Before a lobby robot reaches a stair, three small sensors must see that the floor is gone. They share one holder inside its front cover.

Datum: midway between the ends of two standoffs, 202 mm above the floor; y forward.
- Standoffs: M4 threads at x ±40.
- Sensors: 6 g each, flange 46 × 14 × 3 with holes 36 apart, lead from the middle of the back.
- They look out through a slot in the cover, 12 to 42 mm below the datum and about 115 mm forward.
- They must meet the floor at least 500 mm forward of the datum, and together watch the middle and both edges of a path about 500 mm wide there.
- A scanner 76 mm across stands 58 mm forward, its top 18 below the datum. Leave its view free.
- The three directions must not need adjusting.
- 300 a year.

The sensors' angles matter to each other, so all three sit on one piece: a strip 180 × 16 on the standoffs, with three tabs bent up from it. It is 2.28 mm 5052 aluminium, laser cut and bent.

Each tab leans forward 22 degrees. With the sensor 17 mm above the datum, 219 over the floor, its line meets the floor 219 / tan 22° = 541 mm ahead of it, for the middle one about 566 from the datum. On the way it passes the slot some 18 mm below the datum, about 6 mm under the slot's upper edge.

The outer tabs stand 96 mm to each side and turn out by 18 degrees. Their lines land about 539 mm forward of the datum and 265 mm off the middle, so the path is watched at its middle and just past both edges.

Each tab is 48 wide, with holes for two M3 clinch nuts and a 10 mm hole for the lead. Everything stays above the standoffs' ends, so the scanner below sees freely.

The part in FreeCAD (millimetres):

```python
"""Cliff bracket. Forward is -y. The origin is 62 mm behind the brief's datum, at the same height."""

import math
import FreeCAD as App
import Part
from FreeCAD import Vector

SHEET = 2.28
CLEAR = {2.5: 2.9, 3: 3.4, 4: 4.5, 5: 5.5, 6: 6.6}
CLINCH = {3: 4.2, 4: 5.4}
X, Z = Vector(1, 0, 0), Vector(0, 0, 1)


def both(*points):
    """Each point and its mirror image across the middle plane."""
    return [(side * x, *rest) for x, *rest in points for side in (1, -1)]


def corners(across, along):
    return both((across / 2, along / 2), (across / 2, -along / 2))


CLIFF = (24, 14, 14)
CLIFF_TABS, CLIFF_DIP = ((0, -80, 0), (96, -80, 18), (-96, -80, -18)), 22  # place and turn; through the slot in the cover they see the floor 539 to 566 forward of the standoffs
CLIFF_TAB = (48, 28)
CLIFF_UP = 18
CLIFF_POSTS = both((40, -62))


def folded(points, t):
    """The section of a bent sheet that lies left of a line through the points. Its inner bend radius is one thickness."""
    start, bend, end = [Vector(0, y, z) for y, z in points]
    a = X.cross(bend - start).normalize()
    b = X.cross(end - bend).normalize()
    middle = (a + b).normalize()
    centre = bend + (a + b) * (2 * t / (1 + a.dot(b)))
    outer = [centre - v * (2 * t) for v in (a, middle, b)]
    inner = [centre - v * t for v in (b, middle, a)]
    edges = [
        Part.LineSegment(start, outer[0]).toShape(),
        Part.Arc(*outer).toShape(),
        Part.LineSegment(outer[2], end).toShape(),
        Part.LineSegment(end, end + b * t).toShape(),
        Part.LineSegment(end + b * t, inner[0]).toShape(),
        Part.Arc(*inner).toShape(),
        Part.LineSegment(inner[2], start + a * t).toShape(),
        Part.LineSegment(start + a * t, start).toShape(),
    ]
    return Part.Face(Part.Wire(edges))


def drills(points, d, place=App.Placement(), span=(-300, 300)):
    """Holes square to a plane."""
    return [Part.makeCylinder(d / 2, span[1] - span[0], Vector(x, y, span[0])).transformed(place.toMatrix()) for x, y in points]


def ears(size):
    """Screw holes of a flanged case."""
    return corners(size[0] + 12, size[1] - 16) if size[1] > 60 else both((size[0] / 2 + 6, 0))


def cliff_places():
    """On the tabs of the cliff bracket, with z along each sensor's line of sight."""
    tilt = App.Placement(Vector(0, 0, 0), App.Rotation(X, 90 + CLIFF_DIP))
    up = App.Placement(Vector(0, CLIFF_UP, 0), App.Rotation())
    return [App.Placement(Vector(x, y, 0), App.Rotation(Z, turn)) * tilt * up for x, y, turn in CLIFF_TABS]


(wide, high), dip = CLIFF_TAB, math.radians(CLIFF_DIP)
section = folded([(-high * math.sin(dip), high * math.cos(dip)), (0, 0), (24, 0)], SHEET)
tab = section.translated(Vector(-wide / 2, 0, 0)).extrude(Vector(wide, 0, 0))

plate = Part.makeBox(180, 16, SHEET, Vector(-90, CLIFF_POSTS[0][1] - 8, 0))
plate = plate.makeFillet(3, [e for e in plate.Edges if e.BoundBox.ZLength > SHEET / 2])

tabs, holes = [], drills(CLIFF_POSTS, CLEAR[4])
for (x, y, turn), place in zip(CLIFF_TABS, cliff_places()):
    tabs.append(tab.transformed(App.Placement(Vector(x, y, 0), App.Rotation(Z, turn)).toMatrix()))
    through = (-SHEET - 1, 1)
    holes += drills(ears(CLIFF), CLINCH[3], place, through) + drills([(0, 0)], 10, place, through)

result = plate.fuse(tabs).removeSplitter().cut(holes)
Part.show(result)
```
